Two of the four rotors on a 180 g toy quadcopter turn anticlockwise, seen from above. This is their propeller.
- Lift: 0.44 N in hover at about 4,330 rpm, and 0.7 N at 5,400 rpm.
- Torque available: 5.7 mN m continuously, 8.7 mN m at full power.
- Rotor axes are 155 mm apart, and neighbouring propellers must not touch.
- Datum: the upper bush's top face. The steel shaft is 1.96 mm thick and ends 6.6 mm above it. From 1.1 mm up it has a flat 0.68 mm from the axis. A 1.25 mm hole crosses it at 4.1 mm, square to the flat.
- The hub may rub on the bush, and needs about 0.15 mm of play above it.
- It will hit furniture and fingers, and should bend before it breaks.
- The owner changes it with a small screwdriver.
- 200,000 a year.

Hover power falls as diameter grows, so I use the room there is: 140 mm across, which leaves just under 15 mm between neighbours. Two blades are enough, and polypropylene lets them bend in a knock.

The blade is widest near the root, 24 mm at 21.5 mm radius, pitched at 26°. Toward the tip, where the air arrives faster, it narrows to 12 mm at 15°. The section is cambered and about 1 mm thick, with a trailing edge just thick enough to fill. The nose is round, since it will hit fingers: a flat face there, 0.5 to 0.6 mm high from the widest point outward, would meet them with two sharp corners. The curve bulges forward by half that height, and its radius is nowhere under 0.2 mm along the whole blade.

The hub is 7 mm across and bored 2.01 mm. A matching flat in the bore turns the screw hole to the shaft's cross hole. One 1.2 x 5 mm screw passes through the shaft and cuts its thread in the hub on both sides, so it carries both lift and torque. Above the shaft the hub is cored out, to keep the section even. Lift is calculated only, and should be measured before the tool is finished.

CAD program (CadQuery, mm):

```python
"""Propeller B. The rotor turns about z, and the upper bush's top face lies at z = 118.9."""

import math
import cadquery as cq

DRAFT = 1.0
BORE_DRAFT = 0.6
HUB_SCREW = dict(d=1.2, length=5, pilot=0.96, well=2.5)
COLUMN_TOP = 118.7
BUSH_PROUD = 0.2
END_PLAY = 0.3
SHAFT_D = 1.96
SHAFT_TOP = 125.5
CROSS_Z = 123
FLAT_Y, FLAT_Z = 0.68, 120  # a flat on the shaft turns the propeller's screw hole to the cross hole
HUB_D, HUB_Z, HUB_TOP, HUB_SEAT = 7, COLUMN_TOP + BUSH_PROUD + END_PLAY / 2, 133.2, 1.95
BLADE_ROWS = [(2, 2.2, 131.4, -2.2, 130.2, 0.05, 2.6, 2.9), (6.5, 3.6, 134.2, -5.5, 128.8, 0.4, 1.0, 1.9), (21.5, 5, 133.4, -16.5, 123, 1.2, 0.6, 1.0),
              (68, 4.3, 133, -7.2, 129.9, 0.6, 0.5, 0.85), (70, 4, 132.9, -2, 131.3, 0.15, 0.6, 0.8)]
BLADE_SWELL = (0, 1.8, 0.8, 0.7, 1.4, 0)  # along the chord: it thickens quickly behind the round nose, and tapers to a trailing edge that still fills


def taper(d, z0, z1, draft=BORE_DRAFT):
    """A drafted pin along z: d across at z0, wider toward z1 (narrower, if the draft is negative)."""
    foot, way, length = cq.Vector(0, 0, z0), cq.Vector(0, 0, z1 - z0), abs(z1 - z0)
    if not draft:
        return cq.Workplane(obj=cq.Solid.makeCylinder(d / 2, length, foot, way))
    return cq.Workplane(obj=cq.Solid.makeCone(d / 2, d / 2 + length * math.tan(math.radians(draft)), length, foot, way))


def blade_section(row):
    """A section of the blade."""
    r, y0, z0, y1, z1, camber, edge, thickest = row
    shares = [k / (len(BLADE_SWELL) - 1) for k in range(len(BLADE_SWELL))]
    mean = [cq.Vector(r, y0 + (y1 - y0) * t, z0 + (z1 - z0) * t + 5 * camber * t * (1 - t)) for t in shares]  # a parabola
    line = lambda side: [point + cq.Vector(0, 0, side * (edge + swell * (thickest - edge)) / 2) for point, swell in zip(mean, BLADE_SWELL)]
    a, b = line(1), line(-1)
    nose = cq.Vector(0, min(edge, 1) * 2 / 3, 0)  # rounds the leading edge to a radius of 0.2 or more; the limit keeps the root's end inside the hub
    return cq.Wire.assembleEdges([
        cq.Edge.makeBezier(a),
        cq.Edge.makeLine(a[-1], b[-1]),
        cq.Edge.makeBezier(b[::-1]),
        cq.Edge.makeBezier([b[0], b[0] + nose, a[0] + nose, a[0]]),
    ])


def shaft_flat(play, z):
    """What lies beyond the shaft's flat, from z upward."""
    return cq.Workplane("XY", origin=(0, FLAT_Y + play, z)).box(
        2 * SHAFT_D, SHAFT_D - FLAT_Y - play, HUB_TOP - HUB_Z, centered=(True, False, False))


def hub_screw_hole():
    """The cross screw cuts its thread in the hub on both sides of the shaft."""
    screw = HUB_SCREW
    return (
        taper(screw["well"], HUB_SEAT, HUB_D)
        .union(taper(screw["pilot"], -HUB_D, HUB_D, 0))
        .rotate((0, 0, 0), (1, 0, 0), -90)
        .translate((0, 0, CROSS_Z))
    )


def make_propeller_b():
    """The hand that turns anticlockwise."""
    blade = cq.Workplane(obj=cq.Solid.makeLoft([blade_section(row) for row in BLADE_ROWS], True))
    return (
        taper(HUB_D, HUB_TOP - 2.4, HUB_Z, -DRAFT)
        .union(taper(HUB_D, HUB_TOP - 2.4, HUB_TOP, -4))
        .union(blade)
        .union(blade.rotate((0, 0, 0), (0, 0, 1), 180))
        .cut(taper(SHAFT_D + 0.05, HUB_Z - 1, SHAFT_TOP, 0).cut(shaft_flat(0.03, FLAT_Z + 0.5)))
        .cut(cq.Workplane(obj=cq.Solid.makeCone(1.4, 0.9, 0.5, cq.Vector(0, 0, HUB_Z))))
        .cut(taper(4, SHAFT_TOP + 1.4, HUB_TOP + 2, DRAFT))  # coring
        .cut(hub_screw_hole())
    )


result = make_propeller_b()
```
